- This friction piece keeps a swivel arm where it is let go. It must give at least 8 N m under 1,300 N.
- It lies in a 2 mm gap between a fixed steel plate below (datum: its top face and axis) and a steel disc that turns above. The plate is 55.6 mm across with a 39 mm bore; the disc is 56.4 by 38.5 mm.
- The plate has eight notches, one every 45°. Each is 5.8 mm wide at 23 mm radius, opens 6° a side, and has its root at 21.5 mm. A latch bolt slides in them and stands 2.5 mm above the plate; it turns with the disc, which has a 6.5 mm wide relief for it.
- On a 47.5 mm circle, midway between notches, stand four screw heads, 5.7 mm across and 1.65 high, alternating with four 4 mm pins, 1.5 mm proud.
- Dry chamber, hand speed, 200 a year.

Dry phenolic on steel has a friction coefficient of about 0.3. At a mean radius of 23.5 mm that gives 1,300 × 0.3 × 0.0235 = 9 N m, just over the need and still to be tested. About 670 mm² of face remains after the cut-outs, so the pressure is 1.9 MPa.

The piece is a flat 2 mm ring, milled from sheet with a 3 mm cutter, as a laser would char the phenolic and give off harmful fumes. It repeats the plate's notches with 0.3 mm more room all round, so the seated bolt does not touch it. Four 6 mm holes clear the screw heads.

The four pins hold it against turning. Their slots are 4.3 mm wide and open to the rim, because a closed hole tight on a pin could split the laminate. Nothing else fastens it: the disc keeps it down, and a worn ring lifts off. The screw heads limit wear to 0.35 mm.

The part in FreeCAD (millimetres):

```python
"""Brake lining. It lies on the notch plate and clears the bolt and the screws' heads. The plate's pins key it by open slots, so they cannot split it."""

import math
import FreeCAD as App
import Part
from FreeCAD import Vector

RECESS_D = 57
HOUSING_NECK_BORE = 39
PLATE_D = 55.6
NOTCHES = 8
NOTCH_ROOT_R = 21.5
NOTCH_CORNER = 1.25
PLATE_PCD = 47.5
LINING_T, LINING_PLAY, LINING_HEAD_HOLE, LINING_SLOT_W = 2, 0.3, 6, 4.3
BOLT_TIP_X = -23
BOLT_TIP_W = 5.8
BOLT_WEDGE = 6


def slant(degrees):
    """The unit vector in the xy plane at that angle from +x."""
    return Vector(math.cos(math.radians(degrees)), math.sin(math.radians(degrees)), 0)


Z = Vector(0, 0, 1)
NOTCH_ANGLES = [k * 360 / NOTCHES for k in range(NOTCHES)]
PLATE_SCREW_SPOTS = [slant(a + 180 / NOTCHES) * (PLATE_PCD / 2) for a in NOTCH_ANGLES[::2]]
PLATE_PIN_SPOTS = [slant(a + 180 / NOTCHES) * (PLATE_PCD / 2) for a in NOTCH_ANGLES[1::2]]


def wedge(r):
    """Half the width of the bolt's wedge, and of a notch, at that radius."""
    return BOLT_TIP_W / 2 + (r + BOLT_TIP_X) * math.tan(math.radians(BOLT_WEDGE))


def notched_ring(thickness, play=0):
    """A ring with the notch plate's outline, with that much more room in each notch."""
    root, rim = NOTCH_ROOT_R - play, RECESS_D / 2
    corners = [
        Vector(root, -wedge(root) - play, 0),
        Vector(rim, -wedge(rim) - play, 0),
        Vector(rim, wedge(rim) + play, 0),
        Vector(root, wedge(root) + play, 0),
    ]
    notch = Part.Face(Part.makePolygon(corners + corners[:1])).extrude(Z * thickness)
    root_edges = [
        e for e in notch.Edges
        if abs(e.CenterOfMass.x - root) < 1e-4 and abs(e.CenterOfMass.z - thickness / 2) < 1e-4
    ]
    notch = notch.makeFillet(NOTCH_CORNER + play, root_edges)
    ring = Part.makeCylinder(PLATE_D / 2, thickness)
    ring = ring.cut(Part.makeCylinder(HOUSING_NECK_BORE / 2, thickness))
    return ring.cut([notch.rotated(Vector(0, 0, 0), Z, a) for a in NOTCH_ANGLES])


lining = notched_ring(LINING_T, LINING_PLAY)
lining = lining.cut([Part.makeCylinder(LINING_HEAD_HOLE / 2, LINING_T, spot) for spot in PLATE_SCREW_SPOTS])
for spot in PLATE_PIN_SPOTS:
    out = Vector(spot).normalize()
    side = Z.cross(out) * (LINING_SLOT_W / 2)
    end = out * (RECESS_D / 2)
    slot = Part.Wire([
        Part.Arc(spot + side, spot - out * (LINING_SLOT_W / 2), spot - side).toShape(),
        Part.LineSegment(spot - side, end - side).toShape(),
        Part.LineSegment(end - side, end + side).toShape(),
        Part.LineSegment(end + side, spot + side).toShape(),
    ])
    lining = lining.cut(Part.Face(slot).extrude(Z * LINING_T))

result = lining.removeSplitter()
Part.show(result)
```
